The lower half of a connector between stacked battery modules, at up to 701 V. Datum: middle of its flange's front face.

- Holds three brass contacts at x = 5, y = 0 and ±16: barrels 8.2 mm across, 18 long in front; lug screws ending 26.9 mm behind, or up to 28.2 mm with the thickest power lugs (2 mm).
- Holds four 3 mm signal contacts at x = -8, y = ±2.25 and ±6.75, reaching 17.5 mm forward.
- Enters a plug that may be 1 mm off and must centre it. The plug has 11.4 mm bores over the power contacts, with their floor at 24.9 mm; its deck over the signals is at 19.9 mm.
- A foam ring on the flange leaves 25.8 x 50.8 mm free inside.
- Sits over a steel sheet with a 29 x 51 mm opening, whose face is 5.1 mm behind the datum; a foam gasket, 2.1 mm thick as fitted, fills the gap. Four 6 mm shoulders at 42 x 60 mm pass through the flange, and their screws hold it down under a 1.9 mm steel guide.
- No 12 mm finger may touch a barrel.
- 30,000 a year.

Centring, insulation and touch protection all fall to three noses, one round each barrel. They are 21 mm high and taper from 10.4 to 10 mm, with a 0.7 mm chamfer. The 8.6 mm tip still enters a bore that is 1 mm off, and the seated nose has about 0.5 mm of play.

Each nose ends 3 mm beyond its barrel in a mouth of 6.8 mm, opening to 7.4. A fingertip stops there.

- Material: V-0 PBT with 30% glass, moulded round the three brass contacts, so these need no fitting afterwards.
- The signals stand in a 6 x 20 mm block, 18.9 mm high, which covers their ends and stops 1 mm short of the plug's deck.
- Behind, 1.8 mm barriers separate the lugs. They reach 28 mm back, past the lugs. With the thickest lugs the screw heads stand out 0.2 mm beyond them; 7.5 mm of air parts the heads there, which is ample at 701 V.
- The flange is 54 x 72 mm and 3 mm thick, with 6.6 mm holes for the shoulders.

The model, in build123d:

```python
"""Socket housing. Moulded round its contacts. Three noses centre the plug's collars, and their narrow mouths keep a finger out.

The origin is on the steel sheet's face, 5.1 mm behind the flange's front face; +Z points to the plug.
"""

from build123d import *

ON = (Align.CENTER, Align.CENTER, Align.MIN)


def corners(length, width):
    return [(i * length / 2, j * width / 2) for j in (-1, 1) for i in (-1, 1)]


def spaced(count, pitch):
    return [(k - (count - 1) / 2) * pitch for k in range(count)]


WELL_H = 30
DRAFT = 1
FLANGE_SIZE, FLANGE_T, FLANGE_SCREWS = (54, 72), 3, corners(42, 60)
POLES = [(5, y) for y in spaced(3, 16)]  # return, earth, cell string
LEAD_IN = 0.7
SIGNAL_X = -8
SIGNAL_PITCH = 4.5
SIGNAL_D = 3
SIGNAL_BLOCK = (6, 20, 2)
SIGNALS = [(SIGNAL_X, y) for y in spaced(4, SIGNAL_PITCH)]
BARRIER_T = 1.8
BARRIER_H = 28
GUIDE_T = 1.9
SHOULDER_D = 6
PLUG_SHOULDER = 5
SOCKET_SHOULDER = 7
PLUG_DECK = WELL_H - PLUG_SHOULDER
SOCKET_FLOOR = SOCKET_SHOULDER - GUIDE_T
NOSE_D, NOSE_H, MOUTH_D = 10.4, 21, 6.8
SEAT_D, SEAT_L, SEAT_WALL, SHANK_D, SHANK_L, NECK_D, NECK_ZS = 9, 8, 1.7, 10.5, 20, 7.5, (-6, -4)
BARREL_D = 8.2
BARREL_L = 18


def contact_seats(floor):
    """The back of the housing, from its flange's front face: a boss for each contact, and barriers between the lugs."""
    x, pitch = POLES[2]
    with BuildPart() as seats:
        with BuildSketch(), Locations(*POLES):
            Circle(SEAT_D / 2 + SEAT_WALL)
        extrude(amount=floor + SEAT_L, taper=DRAFT / 2)
        with BuildSketch(), Locations((SIGNAL_X, 0)):
            RectangleRounded(*SIGNAL_BLOCK)
        extrude(amount=SEAT_L, taper=DRAFT / 2)
        with BuildSketch():
            with Locations((x, -pitch / 2), (x, pitch / 2)):
                Rectangle(pitch, BARRIER_T)
            with Locations((x - pitch / 2, 0)):
                Rectangle(BARRIER_T, 3 * pitch)
        extrude(amount=floor + BARRIER_H, taper=DRAFT / 2)
    return seats.part


def contact(d, length):
    """Shank, knurled seat and nose. The housing locks in the knurl and in the neck across it."""
    shank, seat, neck, (low, high) = SHANK_D / 2, SEAT_D / 2, NECK_D / 2, NECK_ZS
    with BuildPart() as piece:
        with BuildSketch(Plane.XZ):
            Polygon((0, -SHANK_L), (shank, -SHANK_L), (shank, -SEAT_L), (seat, -SEAT_L), (seat, low), (neck, low), (neck, high), (seat, high),
                    (seat, 0), (d / 2, 0), (d / 2, length), (0, length), align=None)
        revolve()
    return piece.part


BARREL_SEATS = [Pos(x, y, SOCKET_FLOOR) for x, y in POLES]

deck, block_h = Plane.XY.offset(SOCKET_FLOOR), PLUG_DECK - 1 - SOCKET_FLOOR
with BuildPart() as socket:
    with BuildSketch(deck.offset(-FLANGE_T)):
        RectangleRounded(*FLANGE_SIZE, 4)
    extrude(amount=FLANGE_T, taper=DRAFT)
    add(contact_seats(0).moved(deck.location * Rot(180, 0, 0)))
    with BuildSketch(deck), Locations((SIGNAL_X, 0)):
        RectangleRounded(*SIGNAL_BLOCK)
    extrude(amount=block_h, taper=DRAFT / 2)
    with Locations(deck), Locations(*POLES):
        Cone(NOSE_D / 2, NOSE_D / 2 - 0.2, NOSE_H, align=ON)
    chamfer(socket.edges().group_by(Axis.Z)[-1], LEAD_IN)
    add([seat * contact(BARREL_D, BARREL_L) for seat in BARREL_SEATS], mode=Mode.SUBTRACT)
    with Locations(deck.offset(BARREL_L)), Locations(*POLES):
        Cone(MOUTH_D / 2, MOUTH_D / 2 + 0.3, NOSE_H - BARREL_L, align=ON, mode=Mode.SUBTRACT)
    with Locations(deck), Locations(*SIGNALS):
        Cone(SIGNAL_D / 2, SIGNAL_D / 2 + 0.22, block_h, align=ON, mode=Mode.SUBTRACT)
    for places, d in ((SIGNALS, SIGNAL_D), (FLANGE_SCREWS, SHOULDER_D + 0.6)):
        with Locations(*places):
            Hole(d / 2)

result = socket.part
```
